This joint ties a drone's splayed leg to the level brace between left and right legs. Both are 20 mm aluminium tubes. Measure from the point where their axes cross: the leg runs straight through, leaning 20° from upright, and the brace ends 16.4 mm away. The brace has a 3.4 mm cross hole at 21.5 mm, running fore and aft, and the leg has a 2.4 mm pilot hole 8 mm below the crossing, in the rear of the left legs and in the front of the right ones. A 2.5 mm lead must pass inside, from the brace into a hole in the leg 8 mm above the crossing. A hard landing spreads the legs and pulls the brace outward with about 280 N. It must also stay put under vibration and washing, and come apart for repair. Eight thousand are needed each year.

Friction alone creeps in plastic, so I want both clamping and pinning. A single 1.5 mm slit runs through both bores, and M3 screws across it close the tee on leg and brace together. Two stand above and below the brace. The third goes through the brace's own hole, so the 280 N pull is carried by a bolt in shear. A thread-forming screw from the side enters the leg's pilot hole and fixes the height.

The barrels are about 26 mm outside, which leaves some 3 mm of wall round 20.25 mm bores. Between the two bores a 17 mm passage stays open for the lead.

Glass-filled PA6 is stiff enough for this wall, and an injection mould forms the pockets that keep the pinch nuts from turning. The mould parts along the slit, and a slide forms the brace's bore. The leg's bore slants to that one, so two more slides core it and a drill finishes it.

The part in CadQuery (millimetres):

```python
"""Brace tee. x runs along the brace toward the middle. One slit, pinched by three screws, grips both leg and brace; the middle one passes through the brace, and a fourth pins the leg."""

import math
import cadquery as cq

SIDES = (1, -1)
DRAFT = 1
SLIP, LEAD_IN = 0.25, 0.8  # the play of a tube in its socket before that is pinched, and the chamfer at the mouth
CLEAR = {3: 3.4, 4: 4.5, 5: 5.5, 6: 6.6}  # ISO 273 clearance holes
SLIT = 1.5
SEAT = 370
BEAM_X = 103
TUBE_D = 20
SOCKET_D = 26.5
LEG_SPLAY = 20
BRACE_Z = 141
BRACE_X = BEAM_X + (SEAT - BRACE_Z) * math.tan(math.radians(LEG_SPLAY))
BRACE_LENGTH = 340
EAR_OFFSET = 16
EAR_D = 9
EAR_HALF = 6
BRACE_EAR = 37
BRACE_PINCH = 21.5
BRACE_SEAT = 12.5
NUT_SEAT = 4
TEE_SCREW_AT = -8
TEE_SCREW_SEAT = 14


def slope(angle):
    return math.tan(math.radians(angle))


def polar(r, angle):
    return r * math.cos(math.radians(angle)), r * math.sin(math.radians(angle))


def tilted(body, angle):
    """The body turned about y, from z toward x."""
    return body.rotate((0, 0, 0), (0, 1, 0), angle)


def tube_seat(d, stop, mouth, beyond=1):
    """The seat along z for a tube of diameter d, from its stop out through a chamfered mouth."""
    r, s = (d + SLIP) / 2, math.copysign(1, mouth - stop)
    profile = [(0, stop), (r, stop), (r, mouth - s * LEAD_IN), (r + LEAD_IN, mouth), (r + LEAD_IN, mouth + s * beyond), (0, mouth + s * beyond)]
    return cq.Workplane("XZ").polyline(profile).close().revolve(360, (0, 0), (0, 1))


def nut_pocket(at, depth=6):
    """For an M3 nut that bears at a point and stands out along +y."""
    x, y, z = at
    mouth_r = 3.3 + depth * slope(DRAFT) / math.cos(math.radians(30))
    mouth = cq.Plane(origin=(x, y + depth, z), xDir=(0, 0, 1), normal=(0, -1, 0))
    return cq.Workplane(mouth).polygon(6, 2 * mouth_r).extrude(depth, taper=DRAFT)


BRACE_STOP = BRACE_X - BRACE_LENGTH / 2


def ear(side):
    """A lug for a pinch screw along y, tied back to the barrel."""
    lug = cq.Workplane("XZ").moveTo(BRACE_EAR, side * EAR_OFFSET).circle(EAR_D / 2).extrude(EAR_HALF, both=True, taper=DRAFT)
    root = (
        cq.Workplane("XZ", origin=(BRACE_EAR - 4, 0, side * (EAR_OFFSET - 4)))
        .transformed(rotate=(0, 0, side * 45))
        .rect(8 * math.sqrt(2), EAR_D - 0.6)
        .extrude(EAR_HALF, both=True, taper=DRAFT)
    )
    return lug.union(root)


BRACE_PINCH_AT = [(BRACE_EAR, s * EAR_OFFSET) for s in SIDES]
TEE_SCREW = polar(TEE_SCREW_AT, 90 - LEG_SPLAY)

# barrels for the leg and the brace
tee = tilted(cq.Workplane("XY").circle(SOCKET_D / 2).extrude(18, both=True), LEG_SPLAY)
tee = tee.union(cq.Workplane("YZ").circle((SOCKET_D - 0.5) / 2).extrude(BRACE_EAR + 6))

# ears and screw bosses
for side in SIDES:
    tee = tee.union(ear(side))
tee = tee.union(cq.Workplane("XZ").moveTo(BRACE_PINCH, 0).circle(5).extrude(BRACE_SEAT + 2, both=True, taper=DRAFT))
tee = tee.union(cq.Workplane("XZ").moveTo(*TEE_SCREW).circle(3.5).extrude(TEE_SCREW_SEAT, taper=DRAFT))

# tube seats and the slit
tee = (
    tee.cut(tilted(tube_seat(TUBE_D, 40, -18), LEG_SPLAY))
    .cut(tilted(tube_seat(TUBE_D, BRACE_STOP, BRACE_EAR + 6, 60), 90))
    .cut(cq.Workplane("YZ").circle((TUBE_D - 3) / 2).extrude(100))
    .cut(cq.Workplane("XY").box(100, SLIT, 60, centered=(False, True, True)))
)

# pinch screws and their nuts
tee = tee.cut(cq.Workplane("XZ").pushPoints([*BRACE_PINCH_AT, (BRACE_PINCH, 0)]).circle(CLEAR[3] / 2).extrude(20, both=True))
for x, z in BRACE_PINCH_AT:
    tee = tee.cut(nut_pocket((x, NUT_SEAT, z), EAR_HALF - NUT_SEAT + 3))
tee = tee.cut(nut_pocket((BRACE_PINCH, BRACE_SEAT, 0)))
tee = tee.cut(cq.Workplane("XZ", origin=(BRACE_PINCH, -BRACE_SEAT, 0)).circle(3.1).extrude(20 - BRACE_SEAT, taper=-DRAFT))

# the screw that pins the leg
tee = tee.cut(cq.Workplane("XZ", origin=(0, -8.5, 0)).moveTo(*TEE_SCREW).circle(1.5).extrude(20 - 8.5))

result = tee
```
